In a small electromagnetic brake, a shoe rides on the outside of a steel ring of 51.5 mm radius, and two of these plates are its poles. Each runs on a land 2.9 mm wide. Taking the ring's centre as zero, with y toward the shoe's middle, two 3.02 mm iron cores join the plates at x = ±7.6, y = 54.4 mm, and must stay tight in them. A friction lining, 8.8 mm long and 1.5 mm thick, lies between the plate and the ring at x = 0. The shoe floats in a pocket 22.4 mm long with its floor at a radius of 58.4 mm. A rib 7.2 mm wide comes down to y = 55.5 mm, and the shoe must be able to lift by 0.5 mm. The magnet pulls with about 8 N. Forty plates a year.

The plate's task is to lead flux from each core to the ring, so it is mild steel, 1.52 mm thick. Each end forms a toe 6.4 mm long. Its face of 6.4 × 1.52 = 9.7 mm² is larger than the core's 7.1 mm², so the toe does not choke the flux.

Between the toes a recess 9.2 mm wide takes the lining, flush with them at the middle. Above it, a notch 8 mm wide clears the rib by 0.5 mm, which is the float. A 2 mm web is left between the two. The back follows a radius of 57.7 mm, and at 22 mm long the plate slides freely in its pocket.

The outline is cut from sheet and the core holes are reamed to 3 mm for a press fit. The toes are then milled to the ring's radius, since they must touch along their whole length. Blackening slows rust.

The model, in CadQuery:

```python
"""Shoe plate."""

import cadquery as cq

PATH_R = 51.5
SHOE_L = 22
SHOE_BACK_R = 57.7
SHOE_T = 1.52
SHOE_FLOAT = 0.5
CORE_D = 3
CORE_X = 7.6
CORE_Z = 54.4
SHOE_PAD_L = 8.8
SHOE_PAD_T = 1.5
SHOE_RIB_L = 7.2
RING_R = 59.5
BEARING_AT = 4.7
PIVOT_SPACER_FLANGE = (6.2, 0.4)
ARMATURE_H = 1.8
SPRING_L = BEARING_AT - PIVOT_SPACER_FLANGE[1] - ARMATURE_H
SLIDE = 0.4
SHOE_SEAT = PATH_R + SHOE_PAD_T + SPRING_L


def shoe_outline(stock=0.0):
    """About the steel ring's centre: two toes on the ring, a recess for the lining between them, and a notch for the pocket's rib.
    `stock` is what the cut outline leaves on the toes for milling; at 0 they are finished."""
    return (
        cq.Sketch()
        .circle(SHOE_BACK_R)
        .circle(PATH_R - stock, mode="s")
        .push([(0, RING_R / 2)])
        .rect(SHOE_L, RING_R, mode="i")
        .reset()
        .rect(SHOE_PAD_L + SLIDE, 2 * (PATH_R + SHOE_PAD_T), mode="s")
        .push([(0, SHOE_SEAT - SHOE_FLOAT + RING_R / 2)])
        .rect(SHOE_RIB_L + 2 * SLIDE, RING_R, mode="s")
        .reset()
    )


plate = (
    cq.Workplane("XY")
    .placeSketch(shoe_outline())
    .extrude(SHOE_T)
    .faces(">Z")
    .workplane(origin=(0, 0, 0))
    .pushPoints([(-CORE_X, CORE_Z), (CORE_X, CORE_Z)])
    .hole(CORE_D)
)

result = plate
```
